- The grip on top of a portable laser unit of about 50 kg.
- Datum: y from the rear face of the unit's console, z from the roof behind it.
- Front: it meets the console's upright sheet wall at y = 0. The console's top is at z = 83, and the grip should be flush with it. The edge between that wall and the top is a bend with an outside radius of 3.
- Rear: it meets a leg, 50 wide and 20 thick, that slopes down at 30° to the roof. The two top faces meet at y = 198.
- Below: a plastic wedge on the roof fills the rear of the opening. Its top starts at y = 168 and lies 0.5 under the grip.
- A gloved hand needs at least 55 of height under the grip.
- Load: the whole unit, doubled for a snatch, or 1,000 N in the middle.
- Indoors, handled daily.
- 300 a year.

Rectangular steel tube gives a closed grip with no edges to cut the hand, and it needs only two saw cuts and one drilled hole. I choose S235, 50 x 20 with a 1.5 wall and corners of 3. It matches the leg, so the joint has no step, and both are powder-coated after welding. Without holes, the welds shut the air in: hot gas can blow through the last weld, and wash water that seeps in can boil out through the powder. So the tube has a 5 hole in its underside at y = 180, over the wedge, where no finger meets it. I ask the leg's designer for another 5 hole, in the leg's underside 10 from its lower end, which is 5 above the roof. Both are drilled before welding.

The front end is square. Its top wall meets the console's bend, which leaves a groove 0.4 wide at the inside of the wall and 3 at the top face; the weld fills it and is ground flush. The rear is cut at 15°, half of the 30° bend, so tube and leg meet in a true mitre. Along its axis the tube is 195 long.

Under the grip 63 remains for the hand, over the 168 ahead of the wedge. Its rear end hangs on the leg, which reaches the roof 73/tan 30° = 126 further back. Taken as a simple beam of 195 + 126 = 321 from the console to the leg's foot, with the load 98 from the console, the tube sees 1,000 x 98 x 223/321 = 68 N·m over a section modulus of about 1,350 mm³, or 50 MPa. That is far below the yield of S235. At the hole the moment is 1,000 x 98 x 141/321 = 43 N·m, or 32 MPa, and about three times that, 96 MPa, at the hole's edge: still well below the yield. The wall thickness therefore follows from clean welding to thin sheet, not from strength.

The model, in build123d:

```python
"""Handle tube. y = 0 is the console's rear face; z = 0 is the tube's axis, 73 above the roof.
CONSOLE_END and GRIP_KNEE count from the unit's front."""

import math
from build123d import *

SHEET = 1.5  # the tube's wall, and the inside radius of its corners
SLOPE = 30
CONSOLE_END = 257
GRIP_W, GRIP_H, GRIP_KNEE = 50, 20, 455
DRAIN_D, DRAIN_Y = 5, 180  # vent and drain in the underside, over the wedge; drilled before welding


def side(x):
    """(y, z) at x; depths count to the right."""
    return Plane.YZ.offset(x)


def front(y):
    """(x, z) at y; depths count toward the front."""
    return Plane.XZ.offset(-y)


def push(sketch, plane, depth, mode=Mode.ADD):
    extrude(sketch.sketch, amount=depth, dir=plane.z_dir, mode=mode)


def pad(plane, outline, depth, mode=Mode.ADD):
    """Extrudes a polygon; a third number at a corner is its radius."""
    with BuildSketch(plane) as sketch:
        Polygon(*[p[:2] for p in outline], align=None)
        for u, v, radius in (p for p in outline if len(p) == 3):
            fillet(sketch.vertices().sort_by_distance((u, v, 0))[0], radius)
    push(sketch, plane, depth, mode)


def tube(plane, size, wall_t, radius, length):
    with BuildSketch(plane) as sketch:
        RectangleRounded(*size, radius)
        RectangleRounded(size[0] - 2 * wall_t, size[1] - 2 * wall_t, radius - wall_t, mode=Mode.SUBTRACT)
    push(sketch, plane, length)


GRIP_MITRE = SLOPE / 2
GRIP_L = GRIP_KNEE - GRIP_H / 2 * math.tan(math.radians(GRIP_MITRE)) - CONSOLE_END
length = GRIP_L
start = 0
end = GRIP_MITRE

lean = [GRIP_H * math.tan(math.radians(a)) for a in (start, end)]
with BuildPart() as grip:
    tube(front(-2 * GRIP_H), (GRIP_W, GRIP_H), SHEET, 2 * SHEET, -length - 4 * GRIP_H)
    pad(side(-GRIP_W), [(-lean[0], -GRIP_H), (length - lean[1], -GRIP_H), (length + lean[1], GRIP_H), (lean[0], GRIP_H)], 2 * GRIP_W, Mode.INTERSECT)
    with Locations((0, DRAIN_Y, -GRIP_H / 2)):
        Cylinder(DRAIN_D / 2, 4 * SHEET, mode=Mode.SUBTRACT)

result = grip.part
```
